- Job: frame that holds all wheels of a left-hand rover crawler, beside the belt.
- Datum: sprocket axis; x rearward, y up, in mm.
- Gearbox (inboard) and drive hub (outboard) clamp it. Hub spigot 48, four M4 at (±21, ±21). Gear mesh wants their faces 8 apart, within 0.03.
- Axles with 8 mm journals: (62, -74), (-120, -94), (-25, -94).
- Belt roller's axle, 8 mm: at (-102, -9), adjustable upward by 11.
- Rods with M3 ends: (-80, -68), (60, -26).
- Nose fork: M3 at x = -185 and -153, y = -65 and -83; 3 mm dowels at (-169, -65) and (-169, -83).
- Load at the nose axle (-205, -74): 221 N up, or 77 N sideways.
- Room: belt edge 6 mm outboard; 10 mm free inboard.
- Abrasive sand. Four a year.

Wheels lie in a low row and the drive sits above, so the frame is an upturned T. Its foot is 291 mm long and 24 high. Thickness is part of the gear setting, so I mill both faces of a 6061-T6 plate to 8 mm, within 0.03.

At x = -80, where a rod's screw hole weakens the nose arm, 221 N bends it with 28 N m: about 45 MPa in a section of 24 x 8. Sideways the plate is far softer. Three ribs, 8 mm high and 3 thick, stiffen the arm on the inboard face, where there is room.

The foot widens round the two lower axles. A post carries an upright slot, 8.2 mm wide, for the roller's adjustment. A window under the hub bore saves weight. Axle holes are reamed to 8 mm and dowel holes to 3.05, so the fork locates before its screws are tight.

CAD program (CadQuery, mm):

```python
"""Left carrier."""

import math
import cadquery as cq

SPROCKET_D, IDLER_D, ROLLER_D = 98.1, 76, 36  # diameters of the belt's wheels
NOSE, TAIL, IDLER_DROP = 205, 62, 74
WHEELS = (((-NOSE, -IDLER_DROP), IDLER_D / 2), ((TAIL, -IDLER_DROP), IDLER_D / 2), ((0, 0), SPROCKET_D / 2))
ROAD_WHEELS = tuple((x, -IDLER_DROP - (IDLER_D - ROLLER_D) / 2) for x in (-120, -25))
TIE_RODS = ((-80, -68),)
TENSIONER_ALONG, TENSIONER_SLOT, TENSIONER_RISE, BRUSH_ALONG, BRUSH_H, HOLDER = 98, 12, 11, 41, 9, 8
CARRIER_T = 8
CARRIER_RIBS, RIB_DROP, RIB_H, RIB_T = ((-201, -152), (-132, -116), (-99, -55)), 76, 8, 3  # each from and to, on the inboard face
FORK_BOLTS = tuple((x, y) for x in (20, 52) for y in (-9, 9))
FORK_DOWELS = ((36, -9), (36, 9))
GEARBOX_BORE = 48
GEARBOX_BOLT = 21
CLEAR = {2: 2.4, 2.5: 2.9, 3: 3.4, 4: 4.5, 5: 5.5, 6: 6.6}  # clearance holes, ISO 273 medium
DOWEL_PLAY = 0.05


def polar(r, degrees):
    return r * math.cos(math.radians(degrees)), r * math.sin(math.radians(degrees))


def corners(w, h):
    return [(x * w / 2, y * h / 2) for x in (-1, 1) for y in (-1, 1)]


def run_normals():
    """The outward direction, in degrees, of the bottom run, the rear run and the long front run."""
    out = []
    for ((x0, y0), r0), ((x1, y1), r1) in zip(WHEELS, WHEELS[1:] + WHEELS[:1]):
        heading = math.degrees(math.atan2(y1 - y0, x1 - x0)) % 360
        out.append(heading - math.degrees(math.acos((r0 - r1) / math.hypot(x1 - x0, y1 - y0))))
    return out


def on_run(k, along, out):
    """A point of the run that leaves wheel k: so far along it, and so far outside the wheels' rims."""
    (centre, r), normal = WHEELS[k], run_normals()[k]
    return cq.Vector(*centre) + cq.Vector(*polar(r + out, normal)) + cq.Vector(*polar(along, normal + 90))


def by_nose(points):
    """Points of the nose fork, given from the nose axle and moved to the sprocket's axis."""
    return [(x - NOSE, y - IDLER_DROP) for x, y in points]


TENSIONER = on_run(2, TENSIONER_ALONG, -ROLLER_D / 2).toTuple()[:2]
SLOT_MIDDLE = (TENSIONER[0], TENSIONER[1] + TENSIONER_RISE - TENSIONER_SLOT / 2)
BRUSH_HOLDER = on_run(1, BRUSH_ALONG, -BRUSH_H - HOLDER / 2).toTuple()[:2]
AXLES = (WHEELS[1][0], *ROAD_WHEELS)
top = CARRIER_T / 2

carrier = (
    cq.Workplane("XY")
    .pushPoints([((TAIL - NOSE) / 2, -IDLER_DROP)])
    .rect(NOSE + TAIL + 24, 24)
    .extrude(top, both=True)
    .pushPoints([(x, y + 2) for x, y in ROAD_WHEELS])
    .rect(44, 26)
    .extrude(top, both=True)
    .polyline([(-58, -IDLER_DROP), (38, -IDLER_DROP), (30, 30), (-30, 30), (-30, -20)])
    .close()
    .extrude(top, both=True)
    .pushPoints([(BRUSH_HOLDER[0] - 14, BRUSH_HOLDER[1])])
    .rect(40, 12)
    .extrude(top, both=True)
    .edges("|Z")
    .fillet(5)
)

window = (
    cq.Workplane("XY")
    .polyline([(-38, -62), (25, -62), (23, -36), (-25, -36)])
    .close()
    .extrude(CARRIER_T, both=True)
    .edges("|Z")
    .fillet(5)
)
carrier = carrier.cut(window)

post_top = SLOT_MIDDLE[1] - TENSIONER_SLOT / 2
post = (
    cq.Workplane("XY")
    .pushPoints([SLOT_MIDDLE])
    .slot2D(TENSIONER_SLOT + 22, 22, 90)
    .extrude(top, both=True)
    .pushPoints([(SLOT_MIDDLE[0], (post_top - IDLER_DROP) / 2)])
    .rect(22, post_top + IDLER_DROP)
    .extrude(top, both=True)
)
carrier = (
    carrier.union(post)
    .edges("|Z")
    .filter(
        lambda e: abs(e.Center().y + IDLER_DROP - 12) < 0.01
        and abs(abs(e.Center().x - TENSIONER[0]) - 11) < 0.01
    )
    .fillet(5)
)

slot = (
    cq.Workplane("XY")
    .pushPoints([SLOT_MIDDLE])
    .slot2D(TENSIONER_SLOT + 8.2, 8.2, 90)
    .extrude(CARRIER_T, both=True)
)
carrier = carrier.cut(slot)

for points, d in (
    ([(0, 0)], GEARBOX_BORE),
    (corners(2 * GEARBOX_BOLT, 2 * GEARBOX_BOLT), CLEAR[4]),
    (AXLES, 8),
    ((*TIE_RODS, BRUSH_HOLDER, *by_nose(FORK_BOLTS)), CLEAR[3]),
    (by_nose(FORK_DOWELS), 3 + DOWEL_PLAY),
):
    carrier = carrier.cut(cq.Workplane("XY").pushPoints(points).circle(d / 2).extrude(CARRIER_T, both=True))

for start, end in CARRIER_RIBS:
    rib = cq.Workplane("XY", origin=(start, -RIB_DROP, -top - RIB_H)).box(
        end - start, RIB_T, RIB_H, centered=(False, True, False)
    )
    carrier = carrier.union(rib)

result = carrier
```
